A robot joint's output turns on crossed rollers, 7 mm in diameter and 6.8 mm long, and this fixed ring carries the lower half of their outer raceway under 2,000 N axial, 2,000 N radial and 600 N m of tilt. Measured from the housing's seat face, the rollers' pitch circle of 90 mm and the upper ring's joint face lie 6.5 mm up, inside a 119.7 mm skirt; below the seat is a 104 mm centring bore, chamfered 0.5 mm at its mouth and free for 5.4 mm, and the inner ring turning inside is 88.6 mm across. Sixteen M4 screws pass on a 56.5 mm radius, at 11.25° and every 22.5°, the upper ring has four M2.5 threads on a 56 mm radius at 0, 90, 180 and 270° to hold the bearing together before mounting, and grease must not creep out past the bore; 1,000 are needed a year.

Line contact under tilt calls for a hard raceway, so the ring is 100Cr6, turned and drilled soft, then hardened and ground.

- **Raceway:** a 45° cone that opens to the joint face at 6.5 mm. The upper ring mirrors it.
- **Centring:** a 4 mm spigot of 103.99 mm fits the 104 mm bore and stays 1.4 mm off the moving part below. The 119.5 mm rim clears the skirt, so only the spigot locates.
- **Sealing:** a groove 1.4 mm wide in the spigot leaves 0.8 mm for a 1 mm O-ring cord, a squeeze of 20%.
- **Screws:** sixteen 4.3 mm holes pass the M4 screws. The four M2.5 heads sink 2.7 mm into counterbores, so that the ring still sits flat on the housing.
- **Corner:** a 0.5 mm fillet at the spigot's root avoids a sharp notch in hardened steel.

CAD program (FreeCAD, mm):

```python
"""Lower outer ring. z = 0 is the spigot's lower end; the face that sits on the housing is at z = 4."""

import math
import FreeCAD as App
import Part
from FreeCAD import Vector

BREAK, LEAD = 0.3, 0.5  # edge break; lead-in of the rim's lower edge
CLOSE = 0.01  # on the diameter: the spigot's play in the centring bore
CLEAR = {2.5: 2.9, 3: 3.4, 4: 4.5, 5: 5.5, 8: 8.5}
SMALL_CBORE_D, SMALL_CBORE = 5, 2.7  # for the heads of M2.5
CUP_ROOM_D = 104
RING_SCREWS, RING_SCREW_R = [11.25 + 22.5 * k for k in range(16)], 56.5
ROLLER_D = 7
RACE_R = 45
VEE = ROLLER_D / math.sqrt(2)
LIP_GAP = 0.7
RING_D = 119.5
LOWER_RING_H = 10.5
RING_SPIGOT = 4
RING_HOLE_D = 4.3
PAIR_SCREWS = [90 * k for k in range(4)]
PAIR_SCREW_R = 56
QUENCH_FILLET = 0.5  # inside corners of the hardened rings
RING_O_RING, RING_GROOVE_AT = (102, 1), 1.7
O_SQUEEZE, O_WIDTH = 0.8, 1.4  # depth and width of an O-ring groove, in cords
LOWER_RING_OUT = [((CUP_ROOM_D - CLOSE) / 2, 0, BREAK), ((CUP_ROOM_D - CLOSE) / 2, RING_SPIGOT, -QUENCH_FILLET), (RING_D / 2, RING_SPIGOT, LEAD), (RING_D / 2, LOWER_RING_H, BREAK)]
LOWER_RING_IN = [(RACE_R + LIP_GAP, 0, BREAK), (RACE_R + LIP_GAP, LOWER_RING_H - VEE + LIP_GAP), (RACE_R + VEE, LOWER_RING_H)]


def polar(radius, angle):
    return radius * math.cos(math.radians(angle)), radius * math.sin(math.radians(angle))


def circle_of(radius, angles, z=0):
    """Places on a bolt circle."""
    return [Vector(*polar(radius, angle), z) for angle in angles]


def section(outside, inside=()):
    """Half section for a revolve. Corners with a size are square: chamfered if it is positive, else filleted."""
    corners = [*outside, *inside[::-1]]
    points = [Vector(corner[0], 0, corner[1]) for corner in corners]
    edges = []
    first = last = None
    for i, corner in enumerate(corners):
        point = points[i]
        start = end = point
        bend = None
        if len(corner) == 3:
            size = abs(corner[2])
            back = (points[i - 1] - point).normalize()
            ahead = (points[(i + 1) % len(points)] - point).normalize()
            start, end = point + back * size, point + ahead * size
            if corner[2] > 0:
                bend = Part.LineSegment(start, end)
            else:
                middle = point + (back + ahead) * (size * (1 - math.sqrt(0.5)))
                bend = Part.Arc(start, middle, end)
        if last is None:
            first = start
        else:
            edges.append(Part.LineSegment(last, start).toShape())
        if bend:
            edges.append(bend.toShape())
        last = end
    edges.append(Part.LineSegment(last, first).toShape())
    return Part.Face(Part.Wire(edges))


def groove(inner_d, outer_d, z, width):
    return section([(outer_d / 2, z), (outer_d / 2, z + width)], [(inner_d / 2, z), (inner_d / 2, z + width)])


def revolve(face):
    return face.revolve(Vector(0, 0, 0), Vector(0, 0, 1), 360)


cord = RING_O_RING[1]
ring = revolve(section(LOWER_RING_OUT, LOWER_RING_IN))
ring = ring.cut(revolve(groove(CUP_ROOM_D - 2 * O_SQUEEZE * cord, CUP_ROOM_D, RING_GROOVE_AT - O_WIDTH * cord / 2, O_WIDTH * cord)))
holes = [Part.makeCylinder(RING_HOLE_D / 2, LOWER_RING_H + 2, place) for place in circle_of(RING_SCREW_R, RING_SCREWS, -1)]
for place in circle_of(PAIR_SCREW_R, PAIR_SCREWS, RING_SPIGOT):
    below = place - Vector(0, 0, 1)
    holes.append(Part.makeCylinder(CLEAR[2.5] / 2, LOWER_RING_H, below))
    holes.append(Part.makeCylinder(SMALL_CBORE_D / 2, SMALL_CBORE + 1, below))
for hole in holes:
    ring = ring.cut(hole)

result = ring.removeSplitter()
Part.show(result)
```
